The shaft of a vane actuator swings 120° in a chamber 17 mm across and 7.5 mm long, at up to 0.6 MPa, and drives a cam with 0.131 N m. Measured from the chamber's middle, a 5 × 8 × 2.5 bearing starts 5.75 mm in front and a 3 × 6 × 2.5 one 5.25 mm behind, with O-rings (5.6 × 1 in a 7.45 mm groove in front, 4.2 × 1 in a 5.99 mm bore behind) between them and the chamber; the 2.5 mm thick cam starts 8.45 mm in front, its driving faces 30° anticlockwise from the vane (front view), and is clamped by an M2 × 10 countersunk bolt through a 1.3 mm washer. Rubber will be moulded over the vane, whose lips must be free to centre it endways, and a fixed seal rubs on the bare 7.5 mm hub; 2,000 a year.

Seals rub on it and compressed air can bring moisture, so the shaft is 303 stainless, turned, with the blade milled from the same bar. Journals and seal lands are ground, and the hub is polished for the fixed seal.

The blade is 1.4 mm thick, 5.5 long and reaches 7.5 mm from the axis, which leaves 1 mm for rubber. Where its 1.6 mm root fillets end, 0.6 MPa bends it at about 17 MPa.

Lands of 5.7 and 4.25 mm carry the O-rings. The shoulders stop 0.08 mm short of each bearing, so the lips set the end position.

Two flats 3.4 mm apart drive the cam and end in steps that it is clamped against. The shaft stops 0.15 mm below the cam's front, so the washer bears on the cam. The M2 thread starts 5 mm down, below the flats, which gives the bolt length to stretch.

The model, in FreeCAD:

```python
"""Vane shaft."""

import math

import FreeCAD as App
import Part
from FreeCAD import Vector

PITCH = {1.6: 0.35, 2: 0.4, 2.5: 0.45, 3: 0.5}  # ISO metric coarse
TAP_RUN_OUT = 2  # pitches of plain hole under a thread
DRILL_POINT = 0.3  # height of a 118 degree point, in diameters
MOUTH = 0.15  # chamfer on tapped and reamed holes
LEAD_IN = 0.3
SWING = 120
VANE_ANGLE = 270 - SWING / 2  # where the vane starts its swing in the chamber; here it is drawn along X
BODY_LENGTH = 7.3
CHAMBER_LENGTH = 7.5
SPIGOT_LENGTH = 2.2
CHAMBER_DEPTH = SPIGOT_LENGTH + CHAMBER_LENGTH
FRONT_BORE = 5
REAR_BORE = 3
BEARING_WIDTH = 2.5
JOURNAL_PLAY = 0.006
END_FLOAT = 0.08  # at each bearing, so that the lips centre the vane between the end walls
FRONT_LAND_D = 5.7
REAR_LAND_D = 4.25
SHAFT_GLAND = 1.2
BACKUP_THICKNESS = 0.3
END_WALL = 0.5
SEAT_DEPTH = BEARING_WIDTH + BACKUP_THICKNESS + SHAFT_GLAND
CAM_ROOM_FLOOR = CHAMBER_DEPTH + END_WALL + SEAT_DEPTH
HUB_D, HUB_LENGTH, HUB_GAP = 7.5, 5.8, 0.05  # bare steel, where the fixed seal runs
BLADE_R, BLADE_THICKNESS, BLADE_LENGTH, BLADE_ROOT = 7.5, 1.4, 5.5, 1.6
BEAD_D = 7.3
TANG_WIDTH, CLAMP_GAP = 3.4, 0.15  # two flats drive the cam, which is clamped on their steps
TANG_ANGLE = -SWING  # the way the flats face in the chamber at the start of the swing
JOINT_THREAD = 2
JOINT_THREAD_DEPTH = 9.2
JOINT_HOLE, JOINT_HOLE_DEPTH = 2.1, 5  # the thread starts below the flats, and the bolt stretches over this length
CAM_THICKNESS = 2.5
CAM_PLAY = 0.2
ADAPTOR_Z = BODY_LENGTH
CHAMBER_Z = BODY_LENGTH + SPIGOT_LENGTH
VANE_Z = CHAMBER_Z + CHAMBER_LENGTH / 2
FLOOR_Z = ADAPTOR_Z + CAM_ROOM_FLOOR
CAM_Z = FLOOR_Z + CAM_PLAY
WASHER_Z = CAM_Z + CAM_THICKNESS
REAR_BEARING_Z = CHAMBER_LENGTH / 2 + SHAFT_GLAND + BACKUP_THICKNESS
FRONT_BEARING_Z = REAR_BEARING_Z + END_WALL
TANG_Z = CAM_Z - VANE_Z
SHAFT_END, SHAFT_TAIL = WASHER_Z - VANE_Z - CLAMP_GAP, -REAR_BEARING_Z - BEARING_WIDTH


def section(points):
    """Half of a round piece's section, from (radius, z) corners."""
    corners = [Vector(r, 0, z) for r, z in points]
    return Part.Face(Part.makePolygon(corners + corners[:1]))


def turned(points):
    return section(points).revolve(Vector(0, 0, 0), Vector(0, 0, 1), 360)


def tap_drill(thread, depth):
    """Diameter and full depth of the hole under a thread."""
    return thread - PITCH[thread], depth + TAP_RUN_OUT * PITCH[thread]


def drilled(diameter, depth):
    """The room of a blind hole below z = 0, with the drill's point."""
    r = diameter / 2
    return turned([(0, 0), (r, 0), (r, -depth), (0, -depth - DRILL_POINT * diameter)])


def tapped(thread, depth):
    """The room of a blind tapped hole below z = 0."""
    r, (core, deep) = thread / 2, tap_drill(thread, depth)
    return turned([(0, 0), (r + MOUTH, 0), (r, -MOUTH), (r, -depth), (core / 2, -depth), (core / 2, -deep), (0, -deep - DRILL_POINT * core)])


def shaft_profile(side):
    """The front (1) or rear (-1) half of the shaft as (radius, z), from the hub out to the end of the journal."""
    hub, neck = HUB_LENGTH / 2, FRONT_LAND_D / 2
    if side > 0:
        land, bore, shoulder, end = neck, FRONT_BORE, FRONT_BEARING_Z - END_FLOAT, SHAFT_END
        necks = [(land, hub)]
    else:
        land, bore, shoulder, end = REAR_LAND_D / 2, REAR_BORE, REAR_BEARING_Z - END_FLOAT, -SHAFT_TAIL
        necks = [(neck, hub), (neck, CHAMBER_LENGTH / 2 - HUB_GAP), (land, CHAMBER_LENGTH / 2 - HUB_GAP)]
    journal = (bore - JOURNAL_PLAY) / 2
    corners = [(HUB_D / 2, BLADE_LENGTH / 2), (BEAD_D / 2, hub), *necks, (land, shoulder - LEAD_IN), (land - MOUTH, shoulder),
               (journal, shoulder), (journal, end - LEAD_IN), (journal - LEAD_IN, end)]
    return [(r, side * z) for r, z in corners]


def blade():
    """The section through hub and blade."""
    r, y = HUB_D / 2, BLADE_THICKNESS / 2
    reach = r + BLADE_ROOT
    angle = math.asin((y + BLADE_ROOT) / reach)  # of the root fillet's centre, seen from the axis
    cx, cy = reach * math.cos(angle), y + BLADE_ROOT
    middle = (angle + math.pi + 1.5 * math.pi) / 2  # halfway round the root fillet

    start = (r * math.cos(angle), r * math.sin(angle))
    mid = (cx + BLADE_ROOT * math.cos(middle), cy + BLADE_ROOT * math.sin(middle))
    foot = (cx, y)
    tip = (BLADE_R, y)
    start_1, mid_1, foot_1, tip_1 = (Vector(px, py, 0) for px, py in (start, mid, foot, tip))
    start_2, mid_2, foot_2, tip_2 = (Vector(px, -py, 0) for px, py in (start, mid, foot, tip))
    curves = [
        Part.Arc(start_1, Vector(-r, 0, 0), start_2),
        Part.Arc(start_2, mid_2, foot_2),
        Part.LineSegment(foot_2, tip_2),
        Part.LineSegment(tip_2, tip_1),
        Part.LineSegment(tip_1, foot_1),
        Part.Arc(foot_1, mid_1, start_1),
    ]
    return Part.Face(Part.Wire([curve.toShape() for curve in curves]))


def joint_hole():
    """The room of the joint bolt in the shaft's front end."""
    room = tapped(JOINT_THREAD, JOINT_THREAD_DEPTH).fuse(drilled(JOINT_HOLE, JOINT_HOLE_DEPTH))
    return room.translated(Vector(0, 0, SHAFT_END))


front, rear = (shaft_profile(side) for side in (1, -1))
flat = TANG_WIDTH / 2
shaft = turned([(0, SHAFT_TAIL), *rear[::-1], *front, (0, SHAFT_END)])
vane = blade().translated(Vector(0, 0, -BLADE_LENGTH / 2)).extrude(Vector(0, 0, BLADE_LENGTH))
shaft = shaft.fuse(vane).removeSplitter()

beside_tang = section([(flat, TANG_Z), (FRONT_BORE, TANG_Z), (FRONT_BORE, SHAFT_END), (flat - LEAD_IN, SHAFT_END), (flat, SHAFT_END - LEAD_IN)])
beside_tang = beside_tang.translated(Vector(0, -FRONT_BORE, 0)).extrude(Vector(0, 2 * FRONT_BORE, 0))
for turn in (0, 180):
    shaft = shaft.cut(beside_tang.rotated(Vector(0, 0, 0), Vector(0, 0, 1), TANG_ANGLE - VANE_ANGLE + turn))
shaft = shaft.cut(joint_hole())

result = shaft.removeSplitter()
Part.show(result)
```
